- Carries the slow output shaft of a small gear motor, one at each end of an aluminium hub; both ends use the same part.
- Shaft: 9.97 mm across, up to 160 rpm, both directions.
- Hub: 32.2 mm between end faces, reamed to 13 mm, with 0.3 mm chamfers.
- At the outer end the hub has a recess 16.6 mm across and 1.5 mm deep. A steel washer, 16 mm outside and 10.2 mm bore, runs level with the hub's face.
- At the inner end a steel shim, 18 mm outside, pushes towards the hub.
- Worst radial load 800 N; axial push about 93 N either way. Steel must not rub on the aluminium.
- Indoors, 5 to 40 °C, never oiled again.
- 100,000 a year.

No one will oil it and the shaft turns slowly under a high load, which suits oil-filled sintered bronze. It is pressed to shape, so a flange costs almost nothing. The flange, 16 mm across and 1.5 mm thick, fills the outer recess flush and gives washer and shim a bronze face to run on.

Overall length is 10 mm. The bore's lead-ins leave 8.8 mm plain, so the pressure is 800 / (10 × 8.8) = 9 MPa. At 0.084 m/s that makes 0.8 MPa·m/s, a moderate figure for this material.

The body is 0.04 mm larger than its seat and stays in by the press fit alone. It goes in on a mandrel, which keeps the bore at 10 mm and the play at 0.03 mm. Each pressed lead-in starts with a 0.15 mm flat, so the punch has no feather edge.

The part in build123d (millimetres):

```python
"""Output bush."""

from build123d import *

OUTPUT_BUSH = dict(bore=10, outside=13, length=10, press=0.04, flange_d=16, flange=1.5)
LEAD_IN = 0.6


def turned(points):
    """A solid of revolution about z, from its half section (radius, z)."""
    with BuildPart() as part:
        with BuildSketch(Plane.XZ):
            Polygon(*points, align=None)
        revolve(axis=Axis.Z)
    return part.part


def lead_in(radius, end, across, along):
    """A pressed chamfer, from the wall to the end face: it starts with a flat, so that the punch has no feather edge."""
    return [(radius, end + LEAD_IN * along), (radius + 0.15 * across, end + LEAD_IN * along), (radius + 0.45 * across, end)]


def bush(bore, outside, length, press, flange_d=0, flange=0):
    """A sintered bush from z = 0, its flange at the bottom and its lead-in at the top."""
    r, big = bore / 2, (outside + press) / 2
    foot = [(flange_d / 2, 0), (flange_d / 2, flange), (big, flange)] if flange else lead_in(big, 0, -1, 1)[::-1]
    return turned([*lead_in(r, 0, 1, 1), *foot, *lead_in(big, length, -1, -1), *lead_in(r, length, 1, -1)[::-1]])


result = bush(**OUTPUT_BUSH)
```
